- Holds an electronics case on the right chest of a support vest, worn all day by someone who stoops.
- The case is a parallelogram, 58 mm along its top edge and 66 mm high, with its sides leaning 17°. It is 13.8 mm thick and rests on a 1 mm patch on the chest canvas. The patch is hook and loop, 30 x 14 mm, just below the mouth: it keeps the case in when the wearer stoops, and a finger parts it.
- Its top edge lies level with the pocket's mouth, where leads and a cable come out. It goes in and out there by hand.
- The mouth's ends, flanges included, lie 24 and 115 mm to the right of the zip's middle, and 880 and 844 mm above the wearer's knees. Seen from the front, the case's sides are upright and its top edge falls away from the zip.
- The chest is flat at this place. The canvas can be sewn through anywhere round the case.
- The case weighs under 100 g and must not swing.
- Sweat, light rain and washing.
- 10 a year.

The case and its patch stand 14.8 mm off the canvas, so a flat patch pocket would press on the lid and pull at its seam. I shape the pocket as a shallow box with its inner face 15 mm off the canvas.

It is one piece of light nylon canvas, 1 mm thick, cut flat and folded, so no seam is needed to join face to sides. On three edges the cloth turns down a 56° ramp, with folds of 5 mm radius, and ends in a 5 mm flange for the stitches. The fourth edge is the open mouth, and it is the patch's hook and loop that keeps the case from sliding out there.

The face follows the case's 17° lean. Its flat is about 58.3 mm along the mouth, which leaves the 58 mm case little room to swing. The corners are notched in the flat pattern, so the cloth does not bunch. The notches also keep the ramps from meeting: just below the face they stand 7.4 mm apart at the outer foot corner and 5.9 mm at the inner one, and about 1 mm at the ramps' foot. With nothing to join them there, the box could spread at these corners. So I close each with a piece of 20 mm nylon tape, sewn to both ramps from the face's edge down to the flange. Where the gap is widest, the tape still laps each ramp by about 6 mm, which is room for a row of stitches. It lies on the outside, where the case can't catch on it, and is sewn on before the pocket goes onto the chest, while the corner can be reached from behind.

The part in CadQuery (millimetres):

```python
"""Right pocket, built where it is worn: x is the wearer's right, from the zip's middle; y is the front; z is up, from the knees."""

import math
import cadquery as cq

CANVAS = 1.5
TAPE = 1
CHEST_AT = (20, 124, 791, 20, 12)
POCKET_CORNERS = [(24, 880), (24, 793), (115, 757), (115, 844)]
POCKET_DEPTH, POCKET_FLANGE, POCKET_SLOPE, POCKET_R = 15, 5, 56, 5
NOTCH = 0.6       # each ramp stops this short of a foot corner
BEND_POINTS = 9


def facing(x, y, z, bearing, rise):
    """A plane through a point. Its normal has a bearing from the front toward the right side, and a rise."""
    b, r = math.radians(bearing), math.radians(rise)
    normal = cq.Vector(math.sin(b) * math.cos(r), math.cos(b) * math.cos(r), math.sin(r))
    return cq.Plane(origin=(x, y, z), xDir=cq.Vector(0, 0, 1).cross(normal), normal=normal)


def on(plane, x, z):
    """The point of a plane at that width and height."""
    o, n = plane.origin, plane.zDir
    return cq.Vector(x, o.y - (n.x * (x - o.x) + n.z * (z - o.z)) / n.y, z)


CHEST = facing(*CHEST_AT)

# The ramp's section, from the face to the flange: distance outward, height and tilt of the cloth's middle
slope = math.radians(POCKET_SLOPE)
ramp = (POCKET_DEPTH - 2 * POCKET_R * (1 - math.cos(slope))) / math.sin(slope)
foot = 2 * POCKET_R * math.sin(slope) + ramp * math.cos(slope)
turns = [slope * i / (BEND_POINTS - 1) for i in range(BEND_POINTS)]
upper_bend = [(POCKET_R * math.sin(t), -POCKET_R * (1 - math.cos(t)), t) for t in turns]
lower_bend = [(foot - POCKET_R * math.sin(t), POCKET_R * (1 - math.cos(t)) - POCKET_DEPTH, t) for t in reversed(turns)]
flange = [(foot, -POCKET_DEPTH, 0), (foot + POCKET_FLANGE, -POCKET_DEPTH, 0)]
section = [upper_bend, [upper_bend[-1], lower_bend[0]], lower_bend, flange]
reach = [0] + [course[-1][0] for course in section]

# The pocket's rim on the chest
local = [CHEST.toLocalCoords(on(CHEST, *c)) for c in reversed(POCKET_CORNERS)]
rim = [cq.Vector(p.x, p.y, 0) for p in local]
ways = [(b - a).normalized() for a, b in zip(rim, rim[1:] + rim[:1])]


def corner(k, outward):
    """A corner of the outline that lies so far outside the pocket's face. The fourth side has no ramp."""
    inset = [reach[-1] - outward if j % 4 < 3 else 0 for j in (k - 1, k)]
    a, b = ways[k - 1], ways[k]
    return rim[k] + (b * inset[0] - a * inset[1]) * (1 / a.cross(b).z)


def rail(k, j, i, layer):
    """Points down the end of ramp k at corner j, along one course of the section."""
    way, start = ways[k], corner(k, 0)
    out = cq.Vector(way.y, -way.x, 0)
    gap = (NOTCH if j == k else -NOTCH) if 0 < j < 3 else 0
    begin, end = (
        (corner(j, reach[n] if n > 1 or j in (0, 3) else 0) - start).dot(way) + gap
        for n in (i, i + 1)
    )
    course = section[i]
    points = []
    for n, (outward, height, tilt) in enumerate(course):
        along = begin + (end - begin) * n / (len(course) - 1)
        points.append(
            start
            + way * along
            + out * (outward + layer * math.sin(tilt))
            + cq.Vector(0, 0, height + layer * math.cos(tilt))
        )
    return points


def polygon(points):
    return cq.Face.makeFromWires(cq.Wire.makePolygon(points, close=True))


def between(one, two):
    """The face between two rails: flat between straight ones, ruled between bent ones."""
    if len(one) == 2:
        return polygon(one + two[::-1])
    a, b = (cq.Edge.makeSpline(points, parameters=list(range(len(points)))) for points in (one, two))
    return cq.Face.makeRuledSurface(a, b)


# The pocket's face
low, high = (
    [rail(k, j, 0, layer)[0] for k in range(3) for j in (k, k + 1)]
    for layer in (-TAPE / 2, TAPE / 2)
)
skin = [polygon(low), polygon(high)]
for a in (1, 3, 5):
    b = (a + 1) % 6
    skin.append(between([low[a], low[b]], [high[a], high[b]]))

# Three ramps, each with its flange
# the canvas alone: 20 mm nylon tape, sewn on outside, closes the notches at the two foot corners
for k in range(3):
    for i in range(len(section)):
        low, high = ([rail(k, j, i, layer) for j in (k, k + 1)] for layer in (-TAPE / 2, TAPE / 2))
        skin += [between(*low), between(*high), between(low[0], high[0]), between(low[1], high[1])]
    skin.append(polygon([low[0][-1], low[1][-1], high[1][-1], high[0][-1]]))

pocket = cq.Solid.makeSolid(cq.Shell.makeShell(skin))

# The pocket's face stands off the chest
face = cq.Workplane(CHEST).workplane(offset=CANVAS + POCKET_DEPTH + TAPE / 2).plane
result = cq.Workplane(obj=pocket.moved(cq.Location(face)))
```
